We need a floor for the lower bay of a wall-hung air conditioner. It carries a 12 kg compressor on rubber feet, running at 47.5 rev/s, in dusty room air. Depths are from the wall face, x from the centre, in mm.

- Frame: a channel 452.5 wide inside. Its back is at depth 1.5 and, at floor level, its sides end at depth 115. The floor's top lies 22 above the frame's lower edge.
- Compressor: M6 studs at x 94, depth 84; x −38, depth 160; x 94, depth 236.
- Two drain valves, M16 thread, at x 60, depths 22 and 56.
- Two ribs, 58 wide and 430 long, go under the floor at depths 122 and 198.
- Cable clip: screw at x −141.5, depth 198.
- Cover: 457.6 wide and 288.8 deep inside, with 27 mm chamfers at the front corners.

Cooling air for the compressor must enter from below, but no 12 mm finger. Quantity: 2,000 a year.

The frame's sides stop at depth 115, but the floor has to reach 288, so 173 mm of it hangs free. The compressor's 12 × 9.81 = 118 N acts at depth 160, which is 45 mm out on that overhang. A flat sheet would sag and shake there.

I laser-cut the floor from 1.52 mm galvanised steel and bend four flanges, 22 mm deep. The side flanges run on past the frame and stiffen the overhang. The rear flange, and the side flanges where they lie in the frame, take the spot welds. All point down, so the floor has no rim to hold water.

- The front corners are cut back to follow the cover's chamfers.
- Three 6 mm holes take clinched studs for the compressor, and two of 16.2 mm take the drain valves.
- The air slots, three rows at the front left, are 7 mm wide, which stops a 12 mm finger.

The model, in FreeCAD:

```python
"""Base. z = 0 on its floor; the flanges point down."""

import math
import FreeCAD as App
import Part
from FreeCAD import Vector

SHEET = 1.21
HEAVY = 1.52
BEND_R = 1.5
PILOT = 3.2
WIDTH = 460
CHAMFER = 27
HALF = WIDTH / 2
SLOT_L, SLOT_H, SLOT_PITCH, ROW_PITCH, END_SLOT_L = 30, 7, 33.5, 10, 13
NUT_M5 = dict(d=5, hole=7, head=10, head_t=1, length=12, thread=5.5)  # blind rivet nuts
CHASSIS_HALF = HALF - SHEET - NUT_M5["head_t"]
BAY_HALF = CHASSIS_HALF - HEAVY
BASE_Z, BASE_DEPTH, BASE_FRONT_HALF = 22, 288, 198
RIB_DEPTHS = (122, 198)
VENT_X, VENT_DEPTH, VENT_COLUMNS, VENT_ROWS = -90, 255, 5, 3  # air for the compressor's shell
DRAIN_X = 60
DRAIN_DEPTH = 22
OVERFLOW_DEPTH = 56
DRAINS = [(DRAIN_X, -depth) for depth in (DRAIN_DEPTH, OVERFLOW_DEPTH)]
MOUNT_SEAT = 20
COMPRESSOR_AT = Vector(50, -160, BASE_Z + MOUNT_SEAT)
FOOT_R = 88
FOOT_ANGLES = (60, 180, 300)
BOX_X = -107
GLAND_HOLE = 16.2
BOTTOM_GROMMETS = {"Display": -70, "Cover earth": -24}
CLIP_REACH = 8
LOOM_D = 9


def front(depth):
    """The upright plane so far before the mounting face: x right, y up, z forward."""
    return App.Placement(Vector(0, -depth, 0), App.Rotation(Vector(1, 0, 0), 90))


def across(x):
    """The upright plane at x, seen from the right: x to the back, y up, z right."""
    return App.Placement(Vector(x, 0, 0), App.Rotation(Vector(1, 1, 1), 120))


def folded(plane, points, t, radius=BEND_R):
    """Section of a bent sheet. The points run along one face, with the metal on their left."""
    points = [Vector(*p) for p in points]
    ways = [(b - a).normalize() for a, b in zip(points, points[1:])]
    lefts = [Vector(-w.y, w.x, 0) for w in ways]
    runs = []
    for face in (0, t):
        run = []
        here = points[0] + lefts[0] * face
        for corner, a, b in zip(points[1:], lefts, lefts[1:]):
            to_centre = radius + t if a.cross(b).z > 0 else -radius
            centre, r = corner + (a + b) * (to_centre / (1 + a.dot(b))), face - to_centre
            run.append(Part.LineSegment(here, centre + a * r).toShape())
            here = centre + b * r
            run.append(Part.Arc(centre + a * r, centre + (a + b).normalize() * r, here).toShape())
        run.append(Part.LineSegment(here, points[-1] + lefts[-1] * face).toShape())
        runs.append(run)
    start, end = [Part.LineSegment(points[k], points[k] + lefts[k] * t).toShape() for k in (0, -1)]
    section = Part.Face(Part.Wire(runs[0] + [end] + runs[1][::-1] + [start]))
    section.Placement = plane
    return section


def circles(points, d):
    return [Part.makeCylinder(d / 2, HEAVY, Vector(x, y, -HEAVY)) for x, y in points]


def slot_places(centre, columns, rows):
    """Middles of the whole slots of a field in brick bond, and of the short ones that end every second row."""
    whole, short = [], []
    end = ((columns - 1) * SLOT_PITCH + SLOT_L - END_SLOT_L) / 2
    for row in range(rows):
        y, count = centre[1] + (row - (rows - 1) / 2) * ROW_PITCH, columns - row % 2
        whole += [(centre[0] + (k - (count - 1) / 2) * SLOT_PITCH, y) for k in range(count)]
        short += [(centre[0] + s * end, y) for s in (-1, 1) if row % 2]
    return whole, short


def slot_field(centre, columns, rows):
    field = []
    for places, length in zip(slot_places(centre, columns, rows), (SLOT_L, END_SLOT_L)):
        for x, y in places:
            field.append(Part.makeBox(length, SLOT_H, HEAVY, Vector(x - length / 2, y - SLOT_H / 2, -HEAVY)))
    return field


def polar(r, angle):
    return r * math.cos(math.radians(angle)), r * math.sin(math.radians(angle))


def shifted(points, x, y):
    return [(u + x, v + y) for u, v in points]


FEET = shifted([polar(FOOT_R, a) for a in FOOT_ANGLES], COMPRESSOR_AT.x, COMPRESSOR_AT.y)
LOOM_X = BOX_X + sum(BOTTOM_GROMMETS.values()) / 2
BASE_CLIP = (LOOM_X + LOOM_D / 2 + CLIP_REACH, -RIB_DEPTHS[1])

edge = 2 * HEAVY + BEND_R
side, nose = BAY_HALF - edge, edge - BASE_DEPTH
knee = nose + CHAMFER

outline = [(-side, -edge), (-side, knee), (-BASE_FRONT_HALF, nose), (BASE_FRONT_HALF, nose), (side, knee), (side, -edge)]
floor = Part.Face(Part.makePolygon([Vector(x, y, 0) for x, y in outline + outline[:1]]))
base = floor.extrude(Vector(0, 0, -HEAVY))

sides = folded(front(edge), [(BAY_HALF, -BASE_Z), (BAY_HALF, 0), (-BAY_HALF, 0), (-BAY_HALF, -BASE_Z)], HEAVY)
back_flange = folded(across(-side), [(-HEAVY, -BASE_Z), (-HEAVY, 0), (-2 * edge, 0)], HEAVY)
front_flange = folded(across(-BASE_FRONT_HALF), [(nose, 0), (-BASE_DEPTH, 0), (-BASE_DEPTH, -BASE_Z)], HEAVY)
base = base.multiFuse([
    sides.extrude(Vector(0, knee + edge, 0)),
    back_flange.extrude(Vector(2 * side, 0, 0)),
    front_flange.extrude(Vector(2 * BASE_FRONT_HALF, 0, 0)),
]).removeSplitter()

openings = circles(FEET, 6)
openings += circles(DRAINS, GLAND_HOLE)
openings += circles([BASE_CLIP], PILOT)
openings += slot_field((VENT_X, -VENT_DEPTH), VENT_COLUMNS, VENT_ROWS)
base = base.cut(Part.makeCompound(openings)).removeSplitter()

result = base
Part.show(result)
```
